The throwing head of a ball robot swings 20 degrees to each side. This part takes the servo's motion to the head's upright post, and is also the post's upper bearing journal.

Datum: the pan axis, at the underside of the deck that it passes through.

- Deck bearing: 12.2 mm bore, z 0 to 6.
- Post below: its top is at z -0.5, with a square socket, 8.06 wide and 5 deep. An M3 × 12 pan head screw comes down the axis into a nut in the post, from z -7.7 down.
- Servo pinion: 24 teeth, module 1, z 17.3 to 22.3, its axis 36 mm away at -20 degrees.
- A circuit board lies round the axis at z 8 to 9.6, with an 18 mm hole.
- The lid's inside is at z 36.
- Torque 0.12 N m, 0.35 at peak; side load on the journal about 7 N.
- No lubrication. 4,000 a year.

The centre distance of 36 mm and the 24-tooth pinion call for a 48-tooth wheel, which doubles the servo's torque. The head moves only 40 degrees in all, so nine teeth are enough, and the rest of the wheel is left away.

Acetal runs dry against both the deck and the pinion, and a mould makes teeth, journal and tang in one piece.

- The hub is 12 mm in diameter in the bearing. It passes through the board's hole and carries the teeth above the board.
- The teeth are 3.8 mm wide, from z 18 to 21.8, inside the pinion's width, so small errors in height don't matter. The peak load on them is 0.35 / 0.024 = 15 N.
- An 8 mm square tang, 4.8 mm deep, turns the post; the screw only holds the two together.
- The screw's head sits deep in the hub, at z 1, so that a 12 mm screw reaches the nut.

The model, in build123d:

```python
"""Pan sector. Its hub is the upper pan journal; the square tang turns the head's post"""

import math
from build123d import *

DRAFT = 0.6
M3_CLEAR = 3.4
MODULE, BACKLASH = 1, 0.15
DECK_Z = 400
SECTOR_TEETH = 48
SERVO_ANGLE = -20
PAN_GEAR_Z, PAN_GEAR_W, PAN_HUB_D, TANG = 17.3, 5, 12, 8
BARREL_Z = 370
ELBOW_R = 30
ELBOW_Z = BARREL_Z - ELBOW_R
POST_TOP = 59.5
ADD, CUT = Mode.ADD, Mode.SUBTRACT


def polar(radius, angle):
    return radius * math.cos(math.radians(angle)), radius * math.sin(math.radians(angle))


def outline(*corners):
    """A sketch through corners (x, y), or (x, y, radius) where they are rounded."""
    with BuildSketch() as sketch:
        with BuildLine():
            Polyline([c[:2] for c in corners], close=True)
        make_face()
        for x, y, *radius in corners:
            if radius and radius[0]:
                fillet(sketch.vertices().sort_by_distance((x, y, 0))[0], radius[0])
    return sketch.face()


def oblong(x0, x1, y0, y1, radius=0):
    return outline((x0, y0, radius), (x1, y0, radius), (x1, y1, radius), (x0, y1, radius))


def prism(sketch, start, end, draft=0, on=Plane.XY):
    """The sketch extruded from start to end, narrowing by the draft."""
    solid = Solid.extrude(sketch, (0, 0, abs(end - start)))
    if draft:
        solid = solid.draft([f for f in solid.faces() if abs(f.normal_at().Z) < 0.5], Plane.XY, draft)
    return on.offset(start).location * (solid if end > start else solid.mirror(Plane.XY))


def peg(d, start, end, spot=(0, 0), draft=0, on=Plane.XY):
    """A round of diameter d at start, narrowing by the draft toward end."""
    high = abs(end - start)
    base = Plane(on.from_local_coords((*spot, start)), on.x_dir, on.z_dir * (1 if end > start else -1))
    if draft:
        return Solid.make_cone(d / 2, d / 2 - high * math.tan(math.radians(draft)), high, base)
    return Solid.make_cylinder(d / 2, high, base)


def pad(sketch, start, end, draft=0, on=Plane.XY):
    add(prism(sketch, start, end, draft, on))


def holes(d, start, end, spots=((0, 0),), draft=0, on=Plane.XY):
    add([peg(d, start, end, spot, draft, on) for spot in spots], mode=CUT)


def turned(*profile, axis=Axis.Z, mode=ADD):
    """Revolves corners (radius, place along the axis) about Z or Y."""
    revolve((Plane.XZ if axis == Axis.Z else Plane.XY) * outline(*profile), axis, mode=mode)


def toothed(teeth, count=None):
    """A 20 degree involute wheel with a tooth on +x, or a sector of so many teeth."""
    pitch = MODULE * teeth / 2
    base, root, tip = pitch * math.cos(math.radians(20)), pitch - 1.25 * MODULE, pitch + MODULE
    involute = lambda r: math.tan(math.acos(base / r)) - math.acos(base / r)
    half = lambda r: math.degrees((math.pi * MODULE / 2 - BACKLASH) / (2 * pitch) + involute(pitch) - involute(max(r, base)))
    step = 360 / teeth
    middles = [step * (k - (count - 1) / 2) for k in range(count)] if count else [step * k for k in range(teeth)]
    edges = []
    for a in middles:
        rise, fall = ([polar(r, a + way * half(r)) for r in (root, pitch, tip)] for way in (-1, 1))
        edges += [Edge.make_line(polar(root, a - step / 2), rise[0]), Edge.make_three_point_arc(*rise), Edge.make_line(rise[2], fall[2]),
                  Edge.make_three_point_arc(*fall[::-1]), Edge.make_line(fall[0], polar(root, a + step / 2))]
    if count:
        edges += [Edge.make_line(edges[-1] @ 1, (0, 0)), Edge.make_line((0, 0), edges[0] @ 0)]
    return Face(Wire(edges))


SECTOR_FOOT = ELBOW_Z + POST_TOP - DECK_Z
SECTOR_SEAT = 1

top = PAN_GEAR_Z + PAN_GEAR_W - 0.5
with BuildPart() as part:
    pad(Rot(0, 0, SERVO_ANGLE) * toothed(SECTOR_TEETH, 9), top - 3.8, top)
    turned((0, SECTOR_FOOT), (PAN_HUB_D / 2 - 0.4, SECTOR_FOOT), (PAN_HUB_D / 2, 0), (PAN_HUB_D / 2, 6), (PAN_HUB_D / 2 + 0.2, top), (0, top))
    pad(oblong(-TANG / 2, TANG / 2, -TANG / 2, TANG / 2, 0.5), SECTOR_FOOT, SECTOR_FOOT - 4.8, DRAFT)
    holes(7, top, SECTOR_SEAT, draft=1)
    holes(M3_CLEAR, -6, SECTOR_SEAT)

result = part.part
```
